The upper link of a Mars rover's instrument arm needs its long middle piece. It runs between a shoulder sleeve and an elbow fitting, both of titanium, and both turned to suit whatever diameters you choose.

Measured from the elevation axis, the seat in the sleeve is at 52 mm, and the sleeve's collar covers the joint up to 57 mm. The elbow fitting's shoulder is at 290 mm. A flat cable runs alongside with its inner face 17 mm from the link's axis, on small supports that need at least 2 mm under it.

When the elevation joint is blocked, the link is bent with 56 N m and twisted with 14 N m at the same time. It sees -105 °C. Every gram counts, since the joint also has to lift the arm in tests on Earth. Two are needed a year.

Bending and twist together call for a closed round section, as large as the cable allows. A 28 mm outside leaves 3 mm to the cable, enough for its supports. They alone would allow 30 mm, but the sleeve's collar goes round the tube and has to pass under the cable too.

With a 1 mm wall the section modulus is 553 mm³. Bending gives 56,000 / 553 = 101 MPa and the twist adds 14,000 / 1,106 = 13 MPa of shear. Titanium grade 2 yields near 275 MPa, so there is a good margin even beside a weld. It is the metal of both neighbours, so the ends can be welded and nothing shrinks apart in the cold.

The length is 290 - 52 = 238 mm. Drawn tube of this size only has to be sawn square; there are no holes to weaken it. It weighs about 90 g: 84.8 mm² x 238 mm x 0.0045 g/mm³.

The model, in build123d:

```python
"""Upper arm tube; z = 0 is its end in the sleeve, 52 mm from the elevation axis."""

from build123d import *

UPPER_ARM = 350
EDGE = 0.3  # lead-in chamfer
UPPER_D = 28
TUBE_WALL = 1
SLEEVE_END = 57
SOCKET_L = 5
NECK_END = 60


def half_section(*corners):
    """Half of a turned section from its corners: (diameter, z), or (diameter, z, chamfer)."""
    points = []
    for before, (d, z, *edge), after in zip(corners[-1:] + corners[:-1], corners, corners[1:] + corners[:1]):
        here = Vector(d / 2, z)
        points += [here + (Vector(p[0] / 2, p[1]) - here).normalized() * edge[0] for p in (before, after)] if edge else [here]
    with BuildSketch(Plane.XZ) as half:
        with BuildLine():
            Polyline(*points, close=True)
        make_face()
    return half.sketch


def ring_section(bore, outside, low, high, edge=EDGE):
    edge = (edge,) if edge else ()
    return half_section((bore, low, *edge), (outside, low, *edge), (outside, high, *edge), (bore, high, *edge))


UPPER_TUBE_L = UPPER_ARM - NECK_END - SLEEVE_END + SOCKET_L
diameter = UPPER_D
length = UPPER_TUBE_L

with BuildPart() as tube:
    revolve(ring_section(diameter - 2 * TUBE_WALL, diameter, 0, length, 0), Axis.Z)

result = tube.part
```
